- Folding arm that carries one rotor motor of a quadcopter. Datum: hinge axis at the arm's underside; x toward the motor, z up.
- Hinge: 2.95 mm pin. The arm rests on a 12 mm washer at z = 0; a fixed cam faces it at z = 11.2.
- Inside the hinge: a spring, 6 mm across and 6.9 mm long, pushes with 46 N on a keyed follower (8.2 mm round, 7 mm over flats) whose underside is at z = 8.5.
- Open stop: a wall at y = -6.55. The arm folds 124.8° toward +y, where a block meets it at x = 10.5 to 12.9.
- Motor at x = 89.5: base 20.6 mm across, underside at z = 2.3, three M2 threads on a 13 mm circle. Its cable leaves downward at x = 82.3 through a grommet 4.7 mm across; its shaft's end, with a 4 mm clip, stands 1.3 mm out below the base. Its rotor, 23.5 mm across, turns above z = 6.4.
- A 2.6 mm cable from the motor and two thin wires from a lamp on the way run to the body.
- A separate cover closes the underside, held at (26, 0) and (93.5, ±7.6). It carries a leg, whose foot is at x = 95.3.
- Thrust: 2.75 N upward. The aircraft weighs 560 g and may land on one leg first. 20,000 a year, outdoors.

Thrust, landings, stops and a 46 N spring all load one light piece, so I mould it in PA6-GF30. It is a channel open below, with walls of about 1.3 mm: the mould's core forms the inside, and the wires are laid in before the cover closes it.

The eye is 13 mm wide and 11 mm high. A bore for the spring and a pocket with two flats for the follower open upward. On the folding side the eye is cut away to 5.4 mm high, so the wires pass beside the pin. There one wall is weakest: 2.75 N x 83 mm = 230 N mm over at least 40 mm³ gives 6 MPa at most in flight, which is low. A landing loads it more: the aircraft's weight on this leg alone, 5.5 N x 89 mm = 490 N mm, gives 12 MPa. Damp PA6-GF30 breaks near 100 MPa, so the wall bears about eight times that weight; whether a hard landing stays below this is open until a drop test. A rib backs the wall that meets the open stop. On that side the eye is solid, 3 to 4.5 mm thick against 1.3 mm in the beam, and could sink or hold voids. So the mould's gate must be at the eye, where it can pack the thick part until it sets.

Toward the motor the beam narrows to 11.6 mm and ends in a 24 mm cup. Its pocket is 3.7 mm deep and centres the base with 0.1 mm a side. The rim stays 0.4 mm below the rotor.

The part in build123d (millimetres):

```python
"""Rear right arm."""

import functools
import math
from build123d import *

WALL = 1.2
DRAFT = 1
CORNER_R = 0.6
SHUT_OFF = 3
BOSS_D = 3.8
PILOT_D = 1.3
HEAD_H = 1.4
REAR = dict(hinge=(35, -27.5, 23), heading=-36.3, length=89.5, under=-5.5, top=5.2, rim=6, fold=124.8, leg=(1.8, 12.2, 5.8), blades=41, stowed=(112, -58))
EYE_R, EYE_H, ARM_HALF, ARM_LEVEL, ARM_COVER_X = 6.5, 11, 5.8, 16, 9
CUP_D, CUP_POCKET_D, CUP_DEPTH = 24, 20.8, 3.7
ARM_SCREW_X = 26
CUP_SCREW_R = 8.6
CUP_SCREW_ANGLE = 62
STOP_RIB = [(3, -0.4), (8.8, -0.4), (8.8, -5.9), (7.6, -5.9), (7.6, -1.6), (3, -1.6)]  # backs the wall where the open arm meets its stop
PIN_BORE = 3.05
SPRING_SEAT_Z = 1.6
SPRING_BORE = 6.4
EYE_CORE_D = 8.4
EYE_RELIEF_H = 5.4
FOLLOWER_D = 8.2
FOLLOWER_FLATS = 7
KEY_PLAY = 0.1
MOTOR_SCREW_R = 6.5
BASE_HOLE_R = 7.2
EDGE = 0.3


def tan(degrees):
    return math.tan(math.radians(degrees))


def polar(r, degrees):
    return r * math.cos(math.radians(degrees)), r * math.sin(math.radians(degrees))


def box(x0, y0, x1, y1, r=0):
    return [(x0, y0, r), (x1, y0, r), (x1, y1, r), (x0, y1, r)]


def outline(corners, inset=0):
    """A face through rounded corners, drawn in by inset."""
    points = [Vector(x, y) for x, y, _ in corners]
    hand = math.copysign(1, sum(a.cross(b).Z for a, b in zip(points, points[1:] + points[:1])))
    ends = []
    for k, point in enumerate(points):
        a, b = (point - points[k - 1]).normalized(), (points[(k + 1) % len(points)] - point).normalized()
        turn = math.atan2(a.cross(b).Z, a.dot(b))
        point += Vector(0, 0, hand).cross(a + b) * (inset / (1 + a.dot(b)))
        radius = corners[k][2] and max(corners[k][2] - inset * hand * math.copysign(1, turn), 0.2)
        reach = radius * math.tan(abs(turn) / 2)
        ends.append((point - a * reach, a, point + b * reach))
    edges = []
    for (start, way, end), following in zip(ends, ends[1:] + ends[:1]):
        if (end - start).length > 1e-6:
            edges.append(Edge.make_tangent_arc(start, way, end))
        if (following[0] - end).length > 1e-6:
            edges.append(Edge.make_line(end, following[0]))
    return Face(Wire(edges))


def feature(solids, mode, twin):
    """Adds solids to the piece being built, or takes them from it; twin repeats them on the left."""
    solids = solids + [s.mirror(Plane.YZ) for s in solids] * twin
    if mode != Mode.PRIVATE:
        add(solids, mode=mode)
    return solids[0] if len(solids) == 1 else solids


def edges_at(shape, z, on=Plane.XY):
    """The edges of a shape that lie flat at that height over a plane."""
    return shape.edges().filter_by(lambda e: all(abs((e @ s - on.origin).dot(on.z_dir) - z) < 0.01 for s in (0, 0.4, 1)))


def prism(corners, z0, z1, draft=DRAFT, inset=0, on=Plane.XY, mode=Mode.ADD, twin=False, radius=0):
    """An extrusion of an outline from z0 to z1 that narrows on its way by the draft; radius rounds its end."""
    ends = [on * (Pos(0, 0, z) * outline(corners, inset + abs(z - z0) * tan(draft))) for z in (z0, z1)]
    solid = Solid.make_loft([f.outer_wire() for f in ends], ruled=True)
    return feature([solid.fillet(radius, edges_at(solid, z1, on)) if radius else solid], mode, twin)


def posts(places, z0, z1, d, draft=DRAFT, on=Plane.XY, mode=Mode.ADD, twin=False, radius=0):
    """Round bosses or holes, d across at z0, that narrow toward z1 by the draft; radius rounds their ends."""
    way, height = math.copysign(1, z1 - z0), abs(z1 - z0)
    post = Solid.make_cone(d / 2, d / 2 - height * tan(draft), height) if draft else Solid.make_cylinder(d / 2, height)
    post = post.fillet(radius, edges_at(post, height)) if radius else post
    return feature([on * (Plane((x, y, z0), (1, 0, 0), (0, 0, way)) * post) for x, y in places], mode, twin)


def double_d(d, flats, z0, z1, draft=0, on=Plane.XY, mode=Mode.ADD, twin=False):
    """A round with two flats, which lie along x."""
    solid = posts([(0, 0)], z0, z1, d, draft, on, Mode.PRIVATE) & prism(box(-d, -flats / 2, d, flats / 2), z0, z1, draft, 0, on, Mode.PRIVATE)
    return feature(list(solid.solids()), mode, twin)


CUT = Mode.SUBTRACT
APART = Mode.PRIVATE
ALONG = Plane.XZ  # outlines in x, z; extruded along -y
CENTRE = [(0, 0)]


def fold_side(arm):
    return math.copysign(1, arm["fold"])


def arm_plan(arm):
    end = arm["length"]
    half = [(-EYE_R, EYE_R, EYE_R), (ARM_LEVEL, EYE_R, 0), (end - 13.6, ARM_HALF, 9), (end - 6.2, 9.9, 0)]
    return [*half, *((x, -y, r) for x, y, r in reversed(half))]


def arm_under(arm, lift=0):
    """The underside of an arm from its eye to beyond its cup, as corners in x and z."""
    return [(ARM_COVER_X, lift, 0), (arm["length"] - 14, arm["under"] + lift, 0), (arm["length"] + 40, arm["under"] + lift, 0)]


def arm_under_z(arm, x):
    return arm["under"] * min((x - ARM_COVER_X) / (arm["length"] - 14 - ARM_COVER_X), 1)


def arm_top_z(arm, x):
    return EYE_H - 0.5 + (arm["top"] - EYE_H + 0.5) * (x - ARM_LEVEL + 1) / (arm["length"] - 7 - ARM_LEVEL)


def arm_below(arm, lift=0, mode=APART):
    return prism([(ARM_COVER_X, -70, 0), *arm_under(arm, lift), (arm["length"] + 40, -70, 0)], -40, 40, 0, on=ALONG, mode=mode)


def arm_above(arm, drop=0, mode=APART):
    top = [(-30, EYE_H), (ARM_LEVEL - 3, EYE_H), (ARM_LEVEL - 1, EYE_H - 0.5), (arm["length"] - 8, arm["top"]), (arm["length"] + 20, arm["top"])]
    return prism([*((x, z - drop, 0) for x, z in top), (arm["length"] + 20, 30, 0), (-30, 30, 0)], -30, 30, 0, on=ALONG, mode=mode)


def arm_beam(arm, inset=0, mode=Mode.ADD):
    return prism(arm_plan(arm), -8, EYE_H + 1, DRAFT, inset - 8 * tan(DRAFT), mode=mode)


def cup_d(arm, z):
    return CUP_D + 2 * (arm["rim"] - z) * tan(DRAFT)


def arm_screws(arm):
    """Where the cover's screws are, with the height of the face that their heads bear on."""
    places = [(ARM_SCREW_X, 0), *((arm["length"] + polar(CUP_SCREW_R, a)[0], polar(CUP_SCREW_R, a)[1]) for a in (CUP_SCREW_ANGLE, -CUP_SCREW_ANGLE))]
    return [(x, y, arm_under_z(arm, x) + HEAD_H) for x, y in places]


def motor_screws(r=MOTOR_SCREW_R, first=0):
    return [polar(r, first + 120 * k) for k in range(3)]


def eye_relief(arm):
    """Where the harness leaves the eye, on the side toward which the arm folds."""
    return [(x, fold_side(arm) * y, 0) for x, y in [(-8, -1), (8.5, -1), (8.5, 8), (-8, 8)]]


def arm_channel(arm):
    """The room inside an arm and under its cup."""
    cup, seat = [(arm["length"], 0)], arm["rim"] - CUP_DEPTH
    with BuildPart() as channel:
        arm_beam(arm, WALL + 0.1)
        arm_above(arm, WALL + 0.1, CUT)
        eaves = channel.edges().filter_by(lambda e: min((e @ 0).Z, (e @ 1).Z) > 0 and abs(e.center().Y) > 4 and 0 < e.center().X < arm["length"] - 6.5)
        fillet(eaves.filter_by(lambda e: (e @ 0 - e @ 1).X), CORNER_R)
        prism(box(-10, -10, 5.6, 10), -9, 20, -DRAFT, mode=CUT)
        posts(cup, seat - WALL, 20, CUP_POCKET_D + 2.6, -DRAFT, mode=CUT)
        posts(cup, -8, seat - WALL, cup_d(arm, -8) - 2.6, radius=CORNER_R)
        prism(eye_relief(arm), -1, EYE_RELIEF_H, SHUT_OFF, -0.15)
        posts(CENTRE, -9, EYE_H, EYE_CORE_D - 0.3, -DRAFT, mode=CUT)
    return channel.part


def make_arm(arm):
    cup, rim, seat = [(arm["length"], 0)], arm["rim"], arm["rim"] - CUP_DEPTH
    with BuildPart() as body:
        arm_beam(arm)
        arm_above(arm, 0, CUT)
        posts(cup, -8, rim, cup_d(arm, -8))
        arm_below(arm, WALL, CUT)
        prism(box(-10, -10, ARM_COVER_X, 10), -9, 0, 0, mode=CUT)
        add(arm_channel(arm), mode=CUT)
        prism([(x, fold_side(arm) * y, 0) for x, y in STOP_RIB], 0, EYE_H - 0.6, -0.6)
        for x, y, z in arm_screws(arm):
            posts([(x, y)], z + WALL, seat - 0.6 if y else arm_top_z(arm, x) - 0.7, BOSS_D + 1.3 * bool(y), -DRAFT)
            posts([(x, y)], z, z + 5.6, PILOT_D, 0, mode=CUT)
        posts(cup, rim + 1, seat, CUP_POCKET_D + 2 * (CUP_DEPTH + 1) * tan(DRAFT), mode=CUT, radius=EDGE + 0.1)
        with Locations((arm["length"], 0, seat)):
            Hole(3, 2)
            with Locations(motor_screws()):
                Hole(1.1, WALL + 0.1)
            with Locations((-BASE_HOLE_R, 0)):
                Hole(2.4, WALL + 0.1)
        double_d(FOLLOWER_D + KEY_PLAY, FOLLOWER_FLATS + KEY_PLAY, EYE_H - 3.4, EYE_H + 1, -0.6, mode=CUT)
        posts(CENTRE, SPRING_SEAT_Z, EYE_H, SPRING_BORE, -0.6, mode=CUT)
        posts(CENTRE, -1, EYE_H, PIN_BORE, 0, mode=CUT)
    return body.part


@functools.cache
def make_rear_right_arm():
    return make_arm(REAR)


result = make_rear_right_arm()
```
